Holds a servo at four joints of a small arm, at three of them inside a fork; 4,000 a year.

Datum: x from the middle of the servo's case, y from the fork's middle plane, z from the bracket's mounting face. The output axis lies at z 13, at x 10 in some joints and −10 in others, and points to −y.

- Servo: case 40.4 x 20, reaching 26.7 behind the ears. The ears' rear face is at y −7, with holes at 49.5 x 10.
- Fork: legs' inner faces at y ±25.5; the nuts on its web pass 46 from the axis, and the ends of their screws 44.
- Idler bearing on the output axis: its inner ring ends at y 24.5 and takes an M3 screw.
- Mounting face: M3 screws from inside, heads 0.8 high, at x −9 and 5, y −4 and 10. M3 threads for screws from outside at x −2 and 12, y ±7, and at (21, 5).

Stall torque is 2 N m.

Floor, wall and two tabs, bent from one 2 mm blank of 5052-H32, tie the servo and the idler together. The sheet takes an inside radius of 2 mm.

The tabs stand 41 mm apart, 0.3 mm clear of the case at each end, and the ears bear on their outer faces. Stall puts 2 / 0.0495 = 40 N on them. Slots 2 mm wide beside the tabs let them bend without tearing the floor.

The case lies 1 mm above the floor, just enough for the 0.8 mm screw heads. The back wall stands 1.8 mm behind the servo. Its outer face is at y 23.5, so a pressed-in standoff, 1 mm proud, meets the bearing's inner ring. It has a standoff hole at x 10 and at x −10, so one part suits both hands.

Standoff holes are 4.2 mm, and 4.5 where another piece's standoff enters. The tab holes lie 2.3 mm from the bend and are drilled after bending. Two 3 mm holes in the wall are spare.

The model, in build123d:

```python
"""Servo bracket. The floor lies on z = 0; the servo's output stands at x = 10 or x = -10 and points to -y."""

from build123d import *

SHEET = 2  # 5052-H32
BEND_R = 2
CLEAR_M3 = 3.4
CLINCH_D, CLINCH_PROUD, CLINCH_PASS = 4.2, 1, 4.5  # self-clinching standoff M3: its barrel stands proud and locates the next sheet
SERVO_MID = 10  # from the output to the middle of the case
EAR_PITCH = 49.5
EAR_ROW = 10
HORN_Z = 18.5  # the horn's face
EAR_HOLES = [(-SERVO_MID + i * EAR_PITCH / 2, j * EAR_ROW / 2) for i in (-1, 1) for j in (-1, 1)]
U_WIDE = 55
U_INSIDE = U_WIDE / 2 - SHEET
TIE_HOLE = 3
IDLER_W = 4
IDLER_LIP = 1
BRACKET_L, BRACKET_DEEP, BRACKET_H, BRACKET_AXIS = 58, 37, 25.5, 13
WALL_L, WING_Y, WALL_HOLE = 46, 14, (19, 15)
WALL_Y = U_WIDE / 2 + IDLER_LIP - IDLER_W - CLINCH_PROUD  # the idler's inner ring sits on a standoff in the wall
TAB_W, TAB_H, TAB_RELIEF = 8.5, 23, 2
TAB_Y = HORN_Z - U_INSIDE
GRID, CLINCH_AT, PASS_AT, STAY_AT = 14, (5, 0), (-2, 3), (21, 5)  # two squares of holes in the floor, and one more standoff hole near a tab
CLINCH_GRID, PASS_GRID = ([(x + i * GRID / 2, y + j * GRID / 2) for i in (-1, 1) for j in (-1, 1)] for x, y in (CLINCH_AT, PASS_AT))


def holes(places, d):
    """Discs for round holes, as a sketch of their own that the caller subtracts or adds."""
    with BuildSketch(mode=Mode.PRIVATE) as pattern:
        with Locations(*places):
            Circle(d / 2)
    return pattern.sketch


def folded(points):
    """Section of a bent strip: the points run along one face, and the metal lies to their left."""
    path = [Vector(p) for p in points]
    ways = [(b - a).normalized() for a, b in zip(path, path[1:])]
    left = [Vector(-w.Y, w.X) for w in ways]
    turns = [(a + b) * SHEET / (1 + a.dot(b)) for a, b in zip(left, left[1:])]
    other = [p + shift for p, shift in zip(path, [left[0] * SHEET, *turns, left[-1] * SHEET])]
    with BuildSketch(mode=Mode.PRIVATE) as section:
        Polygon(*path, *other[::-1], align=None)
        for k, (a, b) in enumerate(zip(ways, ways[1:]), 1):
            inner, outer = (other[k], path[k]) if a.cross(b).Z > 0 else (path[k], other[k])
            fillet(section.vertices().sort_by_distance(inner)[0], BEND_R)
            fillet(section.vertices().sort_by_distance(outer)[0], BEND_R + SHEET)
    return section.sketch


floor_from, floor_to = TAB_Y + SHEET + BEND_R, WALL_Y - SHEET - BEND_R
front, tab_x = WALL_Y - BRACKET_DEEP, BRACKET_L / 2 - TAB_W / 2
lip = BRACKET_L / 2 - TAB_W - TAB_RELIEF
with BuildPart() as bracket:
    with BuildSketch() as floor:
        half = [(lip, front), (lip, floor_from + SHEET), (lip + TAB_RELIEF, floor_from + SHEET), (lip + TAB_RELIEF, floor_from), (BRACKET_L / 2, floor_from),
                (BRACKET_L / 2, WING_Y - 5), (WALL_L / 2, WING_Y), (WALL_L / 2, floor_to)]
        Polygon(*half, *[(-x, y) for x, y in half[::-1]], align=None)
        fillet([v for v in floor.vertices() if abs(v.Y - floor_from - SHEET) < 0.01], 0.9)
        fillet([v for v in floor.vertices() if min(abs(v.Y - y) for y in (front, WING_Y - 5, WING_Y)) < 0.01], 3)
        add(holes(PASS_GRID, CLINCH_PASS), mode=Mode.SUBTRACT)
        add(holes([*CLINCH_GRID, STAY_AT], CLINCH_D), mode=Mode.SUBTRACT)
    extrude(floor.sketch, amount=SHEET)
    with BuildSketch(Plane.YZ) as wall:
        add(folded([(floor_to - 1, 0), (WALL_Y, 0), (WALL_Y, BRACKET_H)]))
    extrude(wall.sketch, amount=WALL_L / 2, both=True)
    for side in (-1, 1):
        with BuildSketch(Plane.YZ.offset(side * tab_x)) as tab:
            add(folded([(TAB_Y, TAB_H), (TAB_Y, 0), (floor_from + 1, 0)]))
        extrude(tab.sketch, amount=TAB_W / 2, both=True)
    across = bracket.edges().filter_by(Axis.Y)
    fillet([e for e in across if min(abs(e.center().Z - z) for z in (TAB_H, BRACKET_H)) < 0.01], 3)
    with BuildSketch(Plane.XZ.offset(-WALL_Y)) as wall_holes:
        add(holes([(side * SERVO_MID, BRACKET_AXIS) for side in (-1, 1)], CLINCH_D))
        add(holes([(side * WALL_HOLE[0], WALL_HOLE[1]) for side in (-1, 1)], TIE_HOLE))
    extrude(wall_holes.sketch, amount=SHEET, mode=Mode.SUBTRACT)
    with BuildSketch(Plane.XZ.offset(-TAB_Y)) as tab_holes:
        add(holes([(x + SERVO_MID, y + BRACKET_AXIS) for x, y in EAR_HOLES], CLEAR_M3))
    extrude(tab_holes.sketch, amount=-SHEET, mode=Mode.SUBTRACT)

result = bracket.part
```
